A square rod, 5.5 mm across with 0.5 mm corner radii, slides 100 mm through a hollow shaft and turns with it. Air at 2.5 to 8 bar stands in front and must not escape along the rod. The seal sits at the floor of a 10 mm bore in the shaft, z = 0. A bronze guide is bonded in ahead of it, with its rear face at z = 1.2 mm and a slot across that face, 7.2 mm wide and 2.5 mm deep. The seal must stay aligned with the square. The rod enters from the front at assembly, and its end has a 0.4 mm chamfer. Drag should be a few newtons at most, because the cylinder pulls with only about 30 N at 2.5 bar. One goes into each of 1,500 modules a year, which work at -10 to 60 °C.

A round seal can't follow corners, so the opening is square, with the rod's own radii. Since the rod turns with the shaft, the seal only has to stand sliding.

Most of the body keeps clear of the rod by 0.1 to 0.15 mm. Only a thin lip touches it. The lip points forward into the air, narrows to 0.2 mm of squeeze a side near its edge, and is pressed on harder as pressure rises. That keeps the drag low at 2.5 bar. The chamfered rod end is 4.7 mm across and the lip's opening 5.1 mm, so the lip opens without being cut.

The disc is 10.2 mm across, slightly oversize in its bore, and 1.2 mm thick. A tenon 7.1 mm wide fits the guide's slot and clocks the square; the lip stands in the same slot. I mould it in TPU, parted so that no flash crosses the lip or the disc's face.

CAD program (CadQuery, mm):

```python
"""Square seal. A disc that clears the rod, a tenon that clocks it in the guide, and a thin lip that the air presses on the rod."""

import cadquery as cq

GUIDE_D = 10
GUIDE_SLOT_W = 7.2
SQUARE_SEAL_D, SQUARE_SEAL_T, TENON_W, TENON_H = GUIDE_D + 0.2, 1.2, GUIDE_SLOT_W - 0.1, 0.7
SQUARE_LIP_ROOT, SQUARE_LIP_EDGE, SQUARE_SEAL_L = SQUARE_SEAL_T + TENON_H, 3.1, 3.4
SQUARE_LIP_IN = [(0, 0.15), (SQUARE_LIP_ROOT, 0.1), (SQUARE_LIP_EDGE, -0.2), (SQUARE_SEAL_L, -0.05)]  # z, and the distance from the rod
SQUARE_LIP_OUT = [(SQUARE_LIP_ROOT, 0.7), (SQUARE_SEAL_L, 0.33)]
SQUARE = 5.5
SQUARE_CORNER = 0.5


def round_the_rod(sections):
    """A loft through squares, each at a z and a distance from the square rod."""
    squares = [
        cq.Sketch()
        .rect(SQUARE + 2 * grown, SQUARE + 2 * grown)
        .vertices()
        .fillet(SQUARE_CORNER + grown)
        .reset()
        .moved(cq.Location((0, 0, z)))
        for z, grown in sections
    ]
    return cq.Workplane("XY").placeSketch(*squares).loft(ruled=True)


tenon_sides = (
    cq.Workplane("XY", origin=(0, 0, SQUARE_SEAL_T))
    .pushPoints([(TENON_W, 0), (-TENON_W, 0)])
    .box(TENON_W, SQUARE_SEAL_D, TENON_H, centered=(True, True, False))
)

result = (
    cq.Workplane("XY")
    .circle(SQUARE_SEAL_D / 2)
    .extrude(SQUARE_LIP_ROOT)
    .cut(tenon_sides)
    .union(round_the_rod(SQUARE_LIP_OUT))
    .cut(round_the_rod(SQUARE_LIP_IN))
)
```
